- Closes a window in the upright side wall of a driverless orchard cart. Mechanics oil and set the drive chains through it.
- Datum: the window's centre. The window is 410 mm long and 130 high, with corners of R15.
- The wall has eight M5 threads, 65 and 190 mm to each side of the datum, 76 above and below it.
- Round each thread a spacer, 10 across, holds the cover 4 mm off the wall. A foam seal fills that gap in a band 22 mm wide round the window and must be pressed over its full width.
- Room: the wall ends 95 mm above and 125 below the datum. From 205 mm out to each side, a tyre runs 38 mm off the wall.
- Mud, pesticide, washing; IP54. It is often taken off by hand.
- The cart is short of mass allowance.
- 200 a year.

The cover has to press a 22 mm band of foam all round, so its outline is the window plus 22 mm on every side: 454 × 174 mm. That stays inside the wall's 95 mm above the datum.

I cut it from 2 mm 5052 aluminium. It weighs about 0.42 kg, where steel of the same thickness would weigh 1.2, and it doesn't rust where the paint gets scratched. A flat laser-cut plate needs no tool at 200 a year.

The eight holes are 6 mm for M5 screws. Each screw can sit 0.5 mm off its place, and the heads still cover the holes. The end screws, at 190 mm, stay in the open between the tyres, so a key goes straight in.

The corners are rounded to R20, and the whole outline gets a 0.4 mm chamfer on both faces, because hands hold this plate.

The model, in CadQuery:

```python
"""Chain cover."""

import cadquery as cq

CLEAR = {3: 3.4, 4: 4.5, 5: 5.5, 6: 6.6, 8: 9, 10: 11}  # clearance holes, ISO 273
EDGE_BREAK = 0.4  # on cut edges that a hand meets, where the sheet is too large to tumble
ACCESS_L = 410
ACCESS_H = 130
COVER_RIM = 22
COVER_T = 2
ACCESS_SCREWS = [(y, s * (ACCESS_H + COVER_RIM) / 2) for y in (-190, -65, 65, 190) for s in (-1, 1)]

blank = False
width = ACCESS_L
length = ACCESS_H
screws = ACCESS_SCREWS

cover = (
    cq.Workplane("XY")
    .box(width + 2 * COVER_RIM, length + 2 * COVER_RIM, COVER_T, centered=(True, True, False))
    .edges("|Z")
    .fillet(20)
)
if not blank:
    cover = cover.faces("|Z").edges().chamfer(EDGE_BREAK)

cover = (
    cover.faces(">Z")
    .workplane(origin=(0, 0, COVER_T))
    .pushPoints(screws)
    .hole(CLEAR[5] + 0.5)
)

result = cover
```
